In a robot's wrist, a short shaft takes torque from a mitre gear to a toothed-belt pulley, at up to 5,660 rpm and about 12 N m peak. Measured from the gear's cone apex, the 15 mm bore gear lies at 18.5 to 35.5 mm, two 6202 bearings at 36 to 47 and 73 to 84 mm, a 20 mm lip seal at 65 to 71 mm, and the 15 mm bore pulley at 86.5 to 113.5 mm, closed by a 2 mm disc. A 0.5 mm shim lies between the gear and its bearing; another, with a 2 mm flange disc, fills the 2.5 mm between the second bearing and the pulley, which is clamped against them. The gear side runs in oil and the pulley side dry; belt pull is about 420 N at peak, and the yearly need is 800.

Two bearings, a gear, a seal and a pulley share 97 mm of length, so the steps follow their seats. The ends are 15.01 mm and the middle 20 mm, whose shoulders locate both bearings.

At 5,660 rpm the seal's lip runs at 5.9 m/s. The shaft is therefore turned from 42CrMo4, and hardened and ground under the seal.

Both wheels are keyed with 5 mm keys, 12 mm long under the gear and 16 mm under the pulley. The shorter one carries 12 N m / 7.5 mm = 1.6 kN on about 14 mm² in the gear's bore, or 114 MPa. A circlip in a groove at 18.5 mm keeps the gear on the shaft. At the other end the shaft stops 0.3 mm short of the pulley's face, so that an M5 screw in its end clamps the disc on the pulley and not on the shaft.

CAD program (OpenSCAD, mm):

```openscad
// Cross shaft.

$fn = 96;

chamfer = 0.5;
eps = 0.1;

// width, length, depth in the shaft
SMALL_KEY = [5, 12, 3];
LONG_KEY = [5, 16, 3];

BEARING_WIDTH = 11;  // 6202
HAND_BELT_WIDTH = 25;
HAND_BELT_Y = 87.5;
BELT_FLOOR = 84;
CROSS_SHOULDERS = [36 + BEARING_WIDTH, BELT_FLOOR - BEARING_WIDTH];
PULLEY_FLANGE = 2;  // thickness
PULLEY_END = HAND_BELT_Y + HAND_BELT_WIDTH + 1;

start = 16;
end = PULLEY_END - 0.3;
seat_d = 15.01;
shoulder_d = 20;

// The groove for a circlip that lies against a face, on its -z side
clip_face = 18.5;
clip_groove_d = 14.3;
clip_thick = 1;

// Pulley bolt M5x10
bolt_d = 5;
bolt_length = 10;
bolt_pitch = 0.8;
tap_depth = ceil(bolt_length - PULLEY_FLANGE + 2 * bolt_pitch);

// The turned shape, with a chamfer on each edge that stands out
module turned() {
    r = seat_d / 2;
    R = shoulder_d / 2;
    groove_r = clip_groove_d / 2;
    groove_start = clip_face - clip_thick - 0.1;
    rotate_extrude()
        polygon([
            [0, start],
            [r - chamfer, start],
            [r, start + chamfer],
            [r, groove_start],
            [groove_r, groove_start],
            [groove_r, clip_face],
            [r, clip_face],
            [r, CROSS_SHOULDERS[0]],
            [R - chamfer, CROSS_SHOULDERS[0]],
            [R, CROSS_SHOULDERS[0] + chamfer],
            [R, CROSS_SHOULDERS[1] - chamfer],
            [R - chamfer, CROSS_SHOULDERS[1]],
            [r, CROSS_SHOULDERS[1]],
            [r, end - chamfer],
            [r - chamfer, end],
            [0, end]
        ]);
}

// A DIN 6885 seat in a shaft along z, on its +x side.
module keyseat(d, z, key) {
    width = key[0];
    length = key[1];
    sunk = key[2];
    hull()
        for (s = [-1, 1])
            translate([d / 2 - sunk, 0, z + s * (length - width) / 2])
                rotate([0, 90, 0])
                    cylinder(d = width, h = sunk + eps);
}

// A tapped hole down from z = 0, with the hole under its thread
module tap(d, depth, pitch) {
    core = d - pitch;
    deep = depth + 2 * pitch;
    rotate_extrude()
        polygon([
            [0, 0],
            [d / 2, 0],
            [d / 2, -depth],
            [core / 2, -depth],
            [core / 2, -deep],
            [0, -deep - core / 2 * tan(20)]
        ]);
}

difference() {
    turned();
    keyseat(15, 27, SMALL_KEY);
    keyseat(15, 100, LONG_KEY);
    translate([0, 0, PULLEY_END])
        tap(bolt_d, tap_depth, bolt_pitch);
}
```
